A drone's battery slides in from the tail and is held by a latch on each side; squeeze both and it comes out. Design the latch. One shape should serve both sides. We need 100,000 a year.

Datum: the latch's pivot, x outward, y aft, z from the pack's mid height. The case has 1.8 mm pivot holes through floors that lie 6.2 to 7.2 above and below. Its side wall's inner face is at x 1.4, with a window 12.2 high from y 7.1 to 20.9. The hull's catch has its front face at y 11.1 and its inner edge at x 2.7. Behind y 12.7 the case is exposed, its surface at x 4.8 and curving in at R20.

A coil spring, 3 across and 1.3 N at rest, pushes outward at y 17.5 from a seat at x -1.2; it is 4.5 long then. A post 3 across at x -0.75, y 21.9 limits the travel. The cells begin at x -2.4.

The latch turns and slides against plastic at every battery change, so it is acetal, moulded as a rigid lever. A separate spring does the springing, and the lever itself needn't flex.

It is 12 mm high and the same above and below mid height, so turned over it fits the other side. Two 1.6 mm pins reach 7.1 mm each way into the case's holes. The lever is about 1.3 mm thick and rests against the side wall.

The hook stands 0.8 mm behind the catch, with a ramp ahead of it that lets the battery click home. A pull on the battery bears on the hook outward of the pivot, which turns it further outward and not free. The button has five finger ribs along the curve of the case, and a pip centres the spring.

Pressed until it meets the post, the latch turns about 7°. At 10.8 mm from the pivot that draws the hook in by 10.8 x sin 7° = 1.3 mm, enough to clear the catch.

The part in FreeCAD (millimetres):

```python
"""Battery latch. The left one; turned over, the right one. A lever on two pins.

x counts from the drone's middle and y from the drone's own zero, so the pivot, the brief's datum, stands at (19.4, 34.6); z counts from the pack's mid height.
"""

import math
import FreeCAD as App
import Part
from FreeCAD import Vector

THIN = 1.0
PIN_DRAFT = 0.75
WAIST = 24.3
TAIL_R = 20
PACK_TAIL = 47.5
WING_HALF = 21.8
WING_DEEP = 7.2
LATCH_HALF, LATCH_END = 6, 55.2
LATCH_PIVOT = (19.4, 34.6)
LATCH_PIN = 1.6
LATCH_HUB = 2.4
HOOK_Y = 45.4
HOOK_X = 22.9
LATCH_PAD_X = 22.7
LATCH_SPRING_Y = 52.1

Z = Vector(0, 0, 1)


def tan(angle):
    return math.tan(math.radians(angle))


def leave_circle(inside, outside, centre, radius):
    """Where the line from a point inside a circle to one outside crosses it."""
    way = (outside - inside).normalize()
    arm = inside - centre
    b = arm.dot(way)
    return inside + way * (math.sqrt(b * b - arm.dot(arm) + radius * radius) - b)


def drafted_half(corners, centre, radius, height, draft):
    """Side and top faces of a drafted lever on z = 0.

    The corners run counterclockwise, and an arc round the centre closes them.
    Inside corners open upward into cones.
    """
    inset = height * tan(draft)
    up = Z * height
    # inward directions of the sides, with the arc's own at both ends
    inward = [(centre - corners[0]) * (1 / radius)]
    inward += [Z.cross(b - a).normalize() for a, b in zip(corners, corners[1:])]
    inward += [(centre - corners[-1]) * (1 / radius)]

    faces, tops = [], []
    for p, before, after in zip(corners, inward, inward[1:]):
        if before.cross(after).z < 0:  # inside corner
            top = (p + before * inset + up, p + after * inset + up)
            edge = Part.LineSegment(p, top[1]).toShape()
            faces.append(edge.revolve(p, Z, math.degrees(before.getAngle(after))))
        else:
            miter = p + (before + after) * (inset / (1 + before.dot(after))) + up
            top = (miter, miter)
        tops.append(top)

    for a, b, top_a, top_b in zip(corners, corners[1:], tops, tops[1:]):
        faces.append(Part.Face(Part.makePolygon([a, b, top_b[0], top_a[1], a])))

    sweep = 360 - math.degrees((corners[-1] - centre).getAngle(corners[0] - centre))
    faces.append(Part.LineSegment(corners[-1], tops[-1][1]).toShape().revolve(centre, Z, sweep))

    rim = [e for f in faces for e in f.Edges if all(v.Z > height - 0.01 for v in e.Vertexes)]
    faces.append(Part.Face(Part.Wire(Part.sortEdges(rim)[0])))
    return faces


(x, y), y0, y1, rest = LATCH_PIVOT, PACK_TAIL + 0.3, LATCH_END, WING_HALF - THIN - 0.02
face = lambda y: WAIST + 0.4 - (y - y0) ** 2 / (2 * TAIL_R)
pitch = (y1 - y0) / 5
ribs = [corner for k in range(5) for y in [y0 + k * pitch] for corner in ((face(y), y), (face(y + pitch / 2) + 0.4, y + pitch / 2))]
plan = [(x - 0.4, y), (x + 0.9, y), (rest, HOOK_Y - 4.4), (rest, HOOK_Y - 3.6), (HOOK_X, HOOK_Y - 0.7), (HOOK_X, HOOK_Y - 0.1), (rest, HOOK_Y + 0.15), (rest, y0), *ribs,
        (face(y1), y1), (face(y1) - 1.1, y1), (LATCH_PAD_X, LATCH_SPRING_Y + 1.7), (LATCH_PAD_X, y0 + 1.1), (x + 0.1, y0 + 1.1), (x + 0.1, HOOK_Y - 4.4)]

# the first two corners lie inside the hub, so the outline runs from hub to hub
pivot = Vector(*LATCH_PIVOT, 0)
points = [Vector(*corner, 0) for corner in plan]
corners = [leave_circle(points[1], points[2], pivot, LATCH_HUB / 2), *points[2:],
           leave_circle(points[0], points[-1], pivot, LATCH_HUB / 2)]

half = drafted_half(corners, pivot, LATCH_HUB / 2, LATCH_HALF, PIN_DRAFT)
other_half = [f.mirror(Vector(0, 0, 0), Z) for f in half]
latch = Part.makeSolid(Part.makeShell(half + other_half))

# pin, right through the hub
pin_end = WING_DEEP - 0.1
pin = Part.makeCylinder(LATCH_PIN / 2, 2 * pin_end, pivot - Z * pin_end)

# pip in the spring's end
pip = Part.makeCone(2.2 / 2, 2.2 / 2 - 1.1 * tan(10), 1.1, Vector(LATCH_PAD_X + 0.2, LATCH_SPRING_Y, 0), Vector(-1, 0, 0))

result = latch.fuse(pin).fuse(pip).removeSplitter()
Part.show(result)
```
